A fixed axle at the tail of a robot's trailing bar carries a free roller at each end. Between the bar's side plate and each roller, a length of axle lies bare, where stones and wire could lodge. This part fills that gap.

- Datum: the plate's outer face, measured along the axle.
- Axle: 14.03 mm in diameter up to 1.24 mm, then 13.8 mm up to a shoulder at 31.24 mm.
- Roller: its inner face runs just beyond the shoulder. It turns, and must not be braked.
- Ground: 25 mm below the axle's centre.
- Load: none in normal running, only knocks from stair edges.
- Wet and grit; nobody will grease it.
- 120 a year are needed.

Nothing here carries load, but the part lies beside a turning roller in wet grit. Acetal suits that: it doesn't rust, slides without grease and takes knocks. At this volume it is turned from bar in one chucking.

The bore is 14.2 mm, because it has to pass the 14.03 mm seat that stands out of the plate. The length is 31.04 mm, 0.2 short of the axle's shoulder, so a roller pushed inward stops on steel and doesn't clamp the collar.

A foot 28 mm across and 5 mm thick stands against the plate. From there a cone runs down to 18 mm, which leaves a wall of 1.9 mm and a small face next to the roller. Even the foot stays 11 mm off the ground.

The part in CadQuery (millimetres):

```python
"""Roller collar."""

import cadquery as cq

PLATE_5 = 4.76
BAR_X = 16
ROLLER_X = 52

length = ROLLER_X - BAR_X - PLATE_5 - 0.2

# (diameter, z) corners
steps = [(14.2, 0), (28, 0), (28, 5), (18, 10), (18, length), (14.2, length)]

collar = (
    cq.Workplane("XZ")
    .polyline([(d / 2, z) for d, z in steps])
    .close()
    .revolve(360, (0, 0), (0, 1))
)

result = collar
```
